- The glossy dark eye of a robot's face: it should look black from outside, with a lens just visible behind it.
- Datum: the eye's axis, with height 0 on the shoulder of the spectacle rim, positive toward the viewer.
- Rim: an opening of 37.5 mm in front of the shoulder, and a bore of 40.3 mm behind it.
- Behind: a cup's edge at height -1.3 traps the part against the shoulder, without glue. The cup is held by two screwed ears, 1.6 mm thick. Toward the camera its edge is cut away, on a flat 17.8 mm from the axis.
- The lens is 15 mm across at most and reaches height 1.2 on the axis.
- Fingers press and wipe it; it must not shatter in a parcel drop.
- 10,000 a year.

Seen through, yet tough enough for fingers and parcels: that points to smoked PC, moulded in polished steel so that the gloss comes from the tool.

A flange 40 mm across and 1.45 mm thick is squeezed into the 1.3 mm between shoulder and cup, and no glue can haze the surface. A flange of 1.3 mm would fill that space only at nominal size: with rim, cup and flange each 0.05 mm out, the dome would have 0.15 mm of play and rattle. The extra 0.15 mm is at the back, where the cup's ears bend a little and keep the flange pressed. With the same scatter the squeeze lies between 0 and 0.3 mm, so at worst the flange just touches. Where the cup's edge is cut away, the flange bridges 18 mm, and the rest of the edge holds it. The dome starts at 37.1 mm, which leaves 0.2 mm all round in the opening. It rises 6 mm. With a 1.3 mm wall, its inside stands 4.7 mm up on the axis, 3.5 mm clear of the lens.

The wall is about equal in dome and flange, 1.3 and 1.45 mm, so the part cools evenly and shows no sink. The gate would mark any visible face. It sits on a flat cut 0.5 mm into the flange's edge, where its stub stays inside the bore and behind the rim.

CAD program (CadQuery, mm):

```python
"""Large dome."""

import math

import cadquery as cq

EYE_X = 31.7
EYES = {"large": (-EYE_X, 43, 37.5, 40, 6), "small": (EYE_X, 35, 28.8, 30, 4.8)}
DOME_WALL = 1.3
FLANGE = 1.45  # 0.15 more than the space between shoulder and cup, whose ears keep it pressed
GATE_FLAT = 0.5  # on a dome's flange: room for the vestige of its gate
eye = "large"

_, _, opening, d, rise = EYES[eye]
r = opening / 2 - 0.2


def arc_middle(top, x, z):
    """Middle of the arc that leaves (0, top) level and ends at (x, z)."""
    h = top - z
    radius = (x**2 + h**2) / (2 * h)
    angle = math.atan2(h, x)
    return radius * math.sin(angle), top - radius * (1 - math.cos(angle))


dome = (
    cq.Workplane("XZ")
    .moveTo(0, rise)
    .threePointArc(arc_middle(rise, r, 0), (r, 0))
    .lineTo(d / 2, 0)
    .lineTo(d / 2, -FLANGE)
    .lineTo(r - 0.4, -FLANGE)
    .threePointArc(arc_middle(rise - DOME_WALL, r - 0.4, -FLANGE), (0, rise - DOME_WALL))
    .close()
    .revolve(360, (0, 0), (0, 1))
)
gate = (
    cq.Workplane("YZ", origin=(d / 2 - GATE_FLAT, 0, 0))
    .rect(d, 4 * FLANGE)
    .extrude(2 * GATE_FLAT)
)

result = dome.cut(gate)
```
